- Needed: 300 a year, two per quadcopter. Left and right arms are mirror images, and one spare should serve both.
- Function: with a second strut, hold a rear motor out from the body.
- Positions are x left of the centreline and y aft, for the left arm.
- Root: clamped between plates 8 mm apart by an M4 screw at (26, 58.5) and an M3 at (14, 50.5). The M3 screw also holds a 5 mm post standing on the upper plate. The plates end at x = 33.6.
- Motor: axis (138, 121), four M3 on a 19 mm circle turned 14°, 8 mm hole for the shaft end.
- The second strut arrives from (35, −25.5), 9 mm wide at the motor. Its pad takes the upper 4 mm of the height on the left and the lower 4 mm on the right, with a 16.6 mm radius and four notches of 9 mm radius centred 20.4 mm out, midway between the motor screws.
- Load: 18 N upward at the motor, or 120 N lengthwise.

Bending from the 18 N is greatest where the strut leaves the plates, 120 mm from the motor. A bar 9.8 mm wide and 8 mm thick there sees 18 × 120 / (9.8 × 8² / 6) = 21 MPa. Phenolic laminate bears that, and it routs cleanly with its fibres along the bar. From 10 mm at the root the width falls to 6.5 mm at the motor, where there is little moment.

The pad is 4 mm thick, half the bar, so the strut can be turned over for the right arm. Its full-thickness shoulder fits the other pad's edge with 0.1 mm of clearance.

At the root, an 11.2 mm boss surrounds the M4 hole. A 9.6 mm wide tail runs on to the M3 screw, so the post above stands over solid material and the two screws fix the strut's angle.

The part in CadQuery (millimetres):

```python
"""Rear outer strut."""

import math
import cadquery as cq

ARM_T = 8
M3_CLEAR = 3.2
M4_CLEAR = 4.2
FIT = 0.1  # between routed pieces that key into each other
INSIDE_R = 1.8  # inside corners, for a 3 mm cutter
LEAD_IN = 0.3
MOTOR_PCD, MOTOR_BORE = 19, 8
PAD_R, PAD_CORNER_R = 16.6, 3
NOTCH_R, NOTCH_AT = 9, 20.4
LAP_T = ARM_T / 2  # the two struts of an arm are halved into each other at the pad
MOTOR = (138, 121)
PAD_TURN = 14
EAR = (26, 58.5)
EAR_BOSS_R = 5.6
STRUTS = {
    "inner": ((35, -25.5), 12.4, (138, 116.3), 9),
    "outer": (EAR, 10, (138, 123), 6.5),
}
TAIL_POST = (14, 50.5)


def cutter_rounded(body):
    """The body's outline as a cutter leaves it: inside corners rounded, outside corners broken."""
    wire = body.faces(">Z").val().outerWire()
    for amount in (INSIDE_R, -INSIDE_R - LEAD_IN, LEAD_IN):
        wire = wire.offset2D(amount)[0]
    return wire


def motor_screws():
    angles = [math.radians(PAD_TURN + a) for a in range(0, 360, 90)]
    return [(MOTOR[0] + MOTOR_PCD / 2 * math.cos(a), MOTOR[1] + MOTOR_PCD / 2 * math.sin(a)) for a in angles]


def strut_edge(which, side, along):
    """A point on one edge of a strut's taper: along is 0 at the root and 1 at the motor."""
    root, root_w, tip, tip_w = STRUTS[which]
    run = cq.Vector(*tip) - cq.Vector(*root)
    across = cq.Vector(-run.y, run.x).normalized()
    point = cq.Vector(*root) + run * along + across * (side * (root_w + (tip_w - root_w) * along) / 2)
    return point.x, point.y


def strut_bar(which, start=-0.04):
    corners = [strut_edge(which, side, along) for side, along in ((-1, start), (-1, 1), (1, 1), (1, start))]
    return cq.Workplane("XY").polyline(corners).close()


pad_outline = (
    cq.Sketch()
    .circle(PAD_R)
    .parray(NOTCH_AT, 45, 360, 4)
    .circle(NOTCH_R, mode="s")
    .reset()
    .vertices("not >X")  # all but the start of the circle
    .fillet(PAD_CORNER_R)
    .reset()
)
pad = (
    cq.Workplane("XY", origin=(*MOTOR, 0))
    .transformed(rotate=(0, 0, PAD_TURN))
    .placeSketch(pad_outline)
    .extrude(-1)
)

# What is clamped between the plates
boss = cq.Workplane("XY").center(*EAR).circle(EAR_BOSS_R).extrude(-1)
reach = (EAR[0] - TAIL_POST[0], EAR[1] - TAIL_POST[1])
tail = (  # runs on under the post
    cq.Workplane("XY")
    .center((TAIL_POST[0] + EAR[0]) / 2, (TAIL_POST[1] + EAR[1]) / 2)
    .slot2D(math.hypot(*reach) + 9.6, 9.6, math.degrees(math.atan2(reach[1], reach[0])))
    .extrude(-1)
)

profile = cutter_rounded(pad.union(strut_bar("outer").extrude(-1)).union(boss).union(tail))
part = (
    cq.Workplane("XY")
    .add(profile)
    .toPending()
    .extrude(ARM_T / 2, both=True)
    .faces(">Z")
    .workplane(origin=(0, 0, 0))
    .pushPoints([MOTOR])
    .hole(MOTOR_BORE)
    .pushPoints(motor_screws() + [TAIL_POST])
    .hole(M3_CLEAR)
    .pushPoints([EAR])
    .hole(M4_CLEAR)
)

# The lap leaves the bar at full thickness wherever it is clear of the inner strut
other = cutter_rounded(pad.union(strut_bar("inner").extrude(-1))).offset2D(FIT)[0]
clear_bar = strut_bar("outer").extrude(LAP_T).cut(cq.Workplane("XY").add(other).toPending().extrude(LAP_T))
lap = cq.Workplane("XY").center(*MOTOR).circle(PAD_R + 10).extrude(LAP_T).cut(clear_bar)
part = part.cut(lap)

# The strut's own frame: origin on the motor axis at half thickness, x along the fibres
root, _, tip, _ = STRUTS["outer"]
fibres = math.degrees(math.atan2(tip[1] - root[1], tip[0] - root[0]))
result = part.translate((-MOTOR[0], -MOTOR[1], 0)).rotate((0, 0, 0), (0, 0, 1), -fibres)
```
